The cast foot of a welding arm is open underneath, so that cables can be laid in it. This part closes the opening before the arm is bolted to the floor.

- The foot has a round recess, 326 mm across and 6 mm deep from the floor plane, round an opening of about 297 mm.
- In the recess floor are eight M4 threads, equally spaced on a 313 mm circle.
- A rubber gasket, 0.8 mm thick when squeezed, lies between.
- Button-head screws, with heads 2.2 mm high, hold the part. Nothing may touch the floor.
- It keeps out dust and splashes, and bears only the weight of a few loose cables.
- 500 are needed a year.

Height decides this part. Of the 6 mm recess, the gasket takes 0.8 mm and the screw heads 2.2 mm, which leaves 3.0 mm for the sheet and its gap to the floor. A 2.28 mm sheet keeps the heads 0.7 mm off the floor. A 3.04 mm sheet would let them touch.

It is a flat disc of 5052 aluminium, laser cut and painted. The load is only cables, so it needs no ribs or dishing.

The disc is 324 mm across, 1 mm clear of the recess all round. Eight 4.5 mm holes on the 313 mm circle leave 3.2 mm of metal to the rim, and give the M4 screws enough play for a cast and drilled foot.

The model, in FreeCAD:

```python
"""Sole cover. It is drawn upside down: the face on z = 0 lies against the gasket, 5.2 above the floor plane, and +Z points to the floor."""

import math

import FreeCAD as App
import Part
from FreeCAD import Vector

SOLE_D, SOLE_SCREWS = 324, 313
THIN = 2.28


def ring(pcd, count, start=0):
    angles = [math.radians(start + 360 * k / count) for k in range(count)]
    return [Vector(pcd / 2 * math.cos(a), pcd / 2 * math.sin(a), 0) for a in angles]


def holes(spots, d):
    return [Part.makeCylinder(d / 2, THIN + 2, spot - Vector(0, 0, 1)) for spot in spots]


SOLE_SPOTS = ring(SOLE_SCREWS, 8, 22.5)

plate = Part.makeCylinder(SOLE_D / 2, THIN)
result = plate.cut(holes(SOLE_SPOTS, 4.5))
Part.show(result)
```
